On a crawler's drive shaft, a castle nut M20x1.5 pulls a wheel hub onto its taper with 20 kN, and this piece passes that force from nut to hub. The hub's end face has a 31.2 mm bore, with a 6 mm wide keyway that reaches 19.4 mm from the axis, and is flat out to 58 mm; the nut is 30 mm across flats, with slots that begin 16 mm above its seat, and the shaft's hole for a 4 mm split pin lies 22.5 mm beyond the hub's face. It sits in silty water, comes off whenever the hub is drawn off its taper, and 200 are needed a year.

The nut's round seat is smaller than the hub's bore, so the washer has to bridge the step. It is 46 mm across, which lays 874 mm² on the hub beside the keyway, at 23 MPa, and its 21 mm bore passes the M20 stud.

The pin sets the thickness. Its centre must stand 2.5 mm above the floor of the nut's slots, so 22.5 − 16 − 2.5 leaves 4 mm.

At 4 mm it works hard. The nut presses about 2.7 mm inside the hub's edge and tries to dish the ring, which gives some 390 MPa at the bore. S235 would yield deep into the ring. C45 bar of this diameter yields at about 305, so the bore's edge takes a small set, and 20 kN is the most the nut should pull.

The washer is parted off bar on the lathe and faced. A 1 mm chamfer marks the nut's side, and it is zinc-plated.

The part in FreeCAD (millimetres):

```python
"""Hub washer."""

import FreeCAD as App
import Part
from FreeCAD import Vector

HUB_WASHER = (21, 46, 4)
CHAMFER = 1

bore, outside, t = HUB_WASHER

# half section in the XZ plane, with the top outer corner chamfered
section = Part.Face(Part.makePolygon([
    Vector(bore / 2, 0, 0),
    Vector(outside / 2, 0, 0),
    Vector(outside / 2, 0, t - CHAMFER),
    Vector(outside / 2 - CHAMFER, 0, t),
    Vector(bore / 2, 0, t),
    Vector(bore / 2, 0, 0),
]))
washer = section.revolve(Vector(0, 0, 0), Vector(0, 0, 1), 360)

result = washer
Part.show(result)
```
